This is the part that the wearer pulls to tighten a pressing pad on the forearm, using only the other hand.

- It hangs on four 2 mm snap pins at 16, 58, 110 and 161 mm from the wrist edge, 6 mm out on a 12 mm flat band on the upper side of the pad. The snap bases are 10.4 mm across.
- The pad's edge is 20.5 mm from the middle of the back, cut out to 5.6 mm radius round each snap.
- It comes down under the arm onto a loop-faced cloth that covers the underside.
- Bought hook tape, 25 mm wide, is cut 20 mm long and sewn on.
- The arm tapers from 285 to 170 mm round over 185 mm, and girths vary by a tenth.
- The pad needs 10 N of pull along this side, up to 10 N of it in one place. No stretch. 20 a year.

A single wide flap can't be snug at both ends of an arm that tapers this much, and real arms taper differently. So the free edge is slit into four tongues, each set to its own girth at about 2.5 N. One hand can manage them one at a time.

Slots of 4 mm leave tongues about 31 mm wide, which gives the 25 mm hook tape some 3 mm of cloth on each side for stitching. The slots run well up the side of the arm, so neighbouring tongues can move apart. Each tongue ends 12 mm past the middle of the underside, with 4 mm corners.

The cloth is woven polyester, 0.4 mm thick, warp along the pull, so a sudden push from the pad doesn't stretch it. At the snaps, round ears 10.6 mm across back the 10.4 mm bases; elsewhere the edge stays 0.3 mm off the pad. It is laser cut flat, slots included.

The part in build123d (millimetres):

```python
"""Hook wing."""

from math import atan, cos, radians, sin, tan
from build123d import *

CLOTH = 0.4
SLEEVE_LENGTH = 185
ARM_ENDS = (-5, SLEEVE_LENGTH + 5)  # the arm's form runs on past both edges
WRIST_WIDTH, ELBOW_WIDTH = 62, 96  # of the arm that it fits
WRIST_GIRTH, ELBOW_GIRTH = 170, 285  # of that arm
UNDERSIZE = 0.05
WRIST_SLANT, ELBOW_SLANT = 22, 8  # both ends are cut back toward the underside
BACK_R, BACK_ANGLE = 34, 30  # the arc that the pad lies on
BAND = 12  # the flat strip under each row of snaps
FLANK_ANGLE = 60  # where the flank turns into the underside
WING_WRIST, WING_ELBOW = 7, 16  # from the sleeve's ends
WING_ROOM = 0.3  # round the pad
WING_LAP = 120  # how far the sheet runs up the far side before it is trimmed to the tongues, as an angle from the back of the arm
TONGUES, TONGUE_SLOT, TONGUE_END, TONGUE_CORNER = 4, 4, 12, 4  # the tongues end so far past the middle
HOOK_THICK = 1.2
PAD_MIDDLE, PAD_LENGTH, PAD_WIDTH, PAD_CORNER = 85, 146, 41, 4
FILM, BODY_THICK = 0.5, 3  # membrane and carrier; the chamber body between them
BODY_TOP = FILM + BODY_THICK
SCALLOP_R = 5.6  # the pad's cut-out at each snap
SNAP_X = (16, 58, 110, 161)
SNAP_RUN = 6  # from the end of the arc, along the band
PIN_HOLE = 2.2
SIDES = (1, -1)


def on_band(x, side, run, lift=0):
    """A place on a snap band, run beyond the arc's end and lift above the sleeve; its z is the band's normal."""
    return Pos(x, 0, -BACK_R) * Rot(-side * BACK_ANGLE, 0, 0) * Pos(0, side * run, BACK_R + lift)


SHOULDER = on_band(0, 1, BAND).position
SNAPS = [on_band(x, side, SNAP_RUN) for side in SIDES for x in SNAP_X]


def in_section(side, run, lift):
    """A place on a snap band, in a section across the arm."""
    return tuple(on_band(0, side, run, lift).position)[1:]


def taper(x, wrist, elbow):
    return wrist + (elbow - wrist) * x / SLEEVE_LENGTH


def on_arc(centre, radius, angle, side=1):
    """The point of an arc in a section whose normal stands at angle from the back of the arm."""
    return side * (centre[0] + radius * sin(radians(angle))), centre[1] + radius * cos(radians(angle))


def flank(x):
    """Centre and radius of the flank at x, which follow from the arm's width."""
    radius = (taper(x, WRIST_WIDTH, ELBOW_WIDTH) / 2 - SHOULDER.Y) / (1 - sin(radians(BACK_ANGLE)))
    return on_arc((SHOULDER.Y, SHOULDER.Z), -radius, BACK_ANGLE), radius


def cut_girth(x):
    return (1 - UNDERSIZE) * taper(x, WRIST_GIRTH, ELBOW_GIRTH)


def belly(x, drop=0):
    """Centre and radius of the arc that, with the flat underside, takes what the back leaves of the cut girth.
    A layer that lies over others leaves the flank at the same place, and passes drop further down."""
    centre, radius = flank(x)
    start = on_arc(centre, radius, FLANK_ANGLE)
    left = cut_girth(x) / 2 - BACK_R * radians(BACK_ANGLE) - BAND - radius * radians(FLANK_ANGLE - BACK_ANGLE)
    radius = (left - start[0]) / (radians(180 - FLANK_ANGLE) - sin(radians(FLANK_ANGLE))) + drop / (1 + cos(radians(FLANK_ANGLE)))
    return on_arc(start, -radius, FLANK_ANGLE), radius


def depth(x):
    return -on_arc(*belly(x), 180)[1]


UNDER_SLOPE = atan((depth(SLEEVE_LENGTH) - depth(0)) / SLEEVE_LENGTH)
LOOP_DROP = CLOTH  # the loop-faced cloth lies this far below the sleeve, over a taped seam
HOOK_DROP = LOOP_DROP + CLOTH + HOOK_THICK / cos(UNDER_SLOPE)


def arc_points(arc, lift, start, end, side):
    """Both ends and the middle of a stretch of flank or belly, lift above it."""
    centre, radius = arc
    return [on_arc(centre, radius + lift, angle, side) for angle in (start, (start + end) / 2, end)]


def between(start=(0, WRIST_SLANT), end=(SLEEVE_LENGTH, -ELBOW_SLANT)):
    """The room between two slanted cuts, each given by its x on the back of the arm and its slant; the sleeve's ends, if left out."""
    top, bottom = 20, -100
    corner = lambda cut, z: (cut[0] - z * tan(radians(cut[1])), z)
    with BuildPart() as room:
        with BuildSketch(Plane.XZ):
            Polygon(corner(start, top), corner(start, bottom), corner(end, bottom), corner(end, top), align=None)
        extrude(amount=80, both=True)
    return room.part


def through(plan):
    """A plan drawn right through the back of the sleeve."""
    with BuildPart() as prism:
        extrude(plan, amount=22, both=True)
    return prism.part


def wing(side, drop):
    """Woven cloth from one row of snaps round the underside. It runs beside the pad, with an ear under each stud."""
    with BuildPart() as sheet:
        for x in ARM_ENDS:
            with BuildSketch(Plane.YZ.offset(x)):
                with BuildLine():
                    for lift in (0, CLOTH):
                        near, far = arc_points(belly(x, drop), lift, FLANK_ANGLE, 180, side), arc_points(belly(x, drop), lift, 180, WING_LAP, -side)
                        Line(in_section(side, 0, lift), in_section(side, BAND, lift))
                        ThreePointArc(arc_points(flank(x), lift, BACK_ANGLE, FLANK_ANGLE, side))
                        ThreePointArc(near)
                        Line(near[-1], far[0])
                        ThreePointArc(far)
                    Line([in_section(side, 0, lift) for lift in (0, CLOTH)])
                    Line([arc_points(belly(x, drop), lift, 180, WING_LAP, -side)[-1] for lift in (0, CLOTH)])
                make_face()
        loft(ruled=True)
        add(between(*WING_CUTS), mode=Mode.INTERSECT)
        add(through(pad_plan(WING_ROOM, 2 * SLEEVE_LENGTH)), mode=Mode.SUBTRACT)
        with Locations(SNAPS):
            Cylinder(PIN_HOLE / 2, 4, mode=Mode.SUBTRACT)
    return sheet.part


def on_underside(x, slant):
    """The x at which a slanted cut comes down on the tongues."""
    return (x + (depth(0) + HOOK_DROP) * tan(radians(slant))) / (1 - tan(UNDER_SLOPE) * tan(radians(slant)))


WING_CUTS = (WING_WRIST, WRIST_SLANT), (SLEEVE_LENGTH - WING_ELBOW, -ELBOW_SLANT)
TONGUE_FIRST, TONGUE_LAST = (on_underside(*cut) for cut in WING_CUTS)
TONGUE_PITCH = (TONGUE_LAST - TONGUE_FIRST + TONGUE_SLOT) / TONGUES
TONGUE_X = [TONGUE_FIRST - TONGUE_SLOT / 2 + (k + 0.5) * TONGUE_PITCH for k in range(TONGUES)]


def pad_plan(grow=0, length=PAD_LENGTH):
    with BuildSketch() as plan:
        with Locations((PAD_MIDDLE, 0)):
            RectangleRounded(length + 2 * grow, PAD_WIDTH + 2 * grow, PAD_CORNER + grow)
        with Locations([tuple((snap * Pos(0, 0, BODY_TOP / 2)).position)[:2] for snap in SNAPS]):
            Circle(SCALLOP_R - grow, mode=Mode.SUBTRACT)
    return plan.sketch


with BuildPart() as sheet:
    add(wing(1, HOOK_DROP))
    with BuildSketch():
        Rectangle(SLEEVE_LENGTH, ELBOW_WIDTH, align=(Align.MIN, Align.MAX))
        with Locations([(x, 0) for x in TONGUE_X]):
            RectangleRounded(TONGUE_PITCH - TONGUE_SLOT + CLOTH, 2 * TONGUE_END, TONGUE_CORNER, mode=Mode.SUBTRACT)
    extrude(amount=-ELBOW_WIDTH, mode=Mode.SUBTRACT)
    with BuildSketch(Plane.XZ):
        for x in TONGUE_X[:-1]:
            slot = x + TONGUE_PITCH / 2
            SlotCenterPoint((slot, -depth(slot)), (slot, belly(slot)[0][1]), TONGUE_SLOT)
    extrude(amount=ELBOW_WIDTH, both=True, mode=Mode.SUBTRACT)

result = sheet.part
```
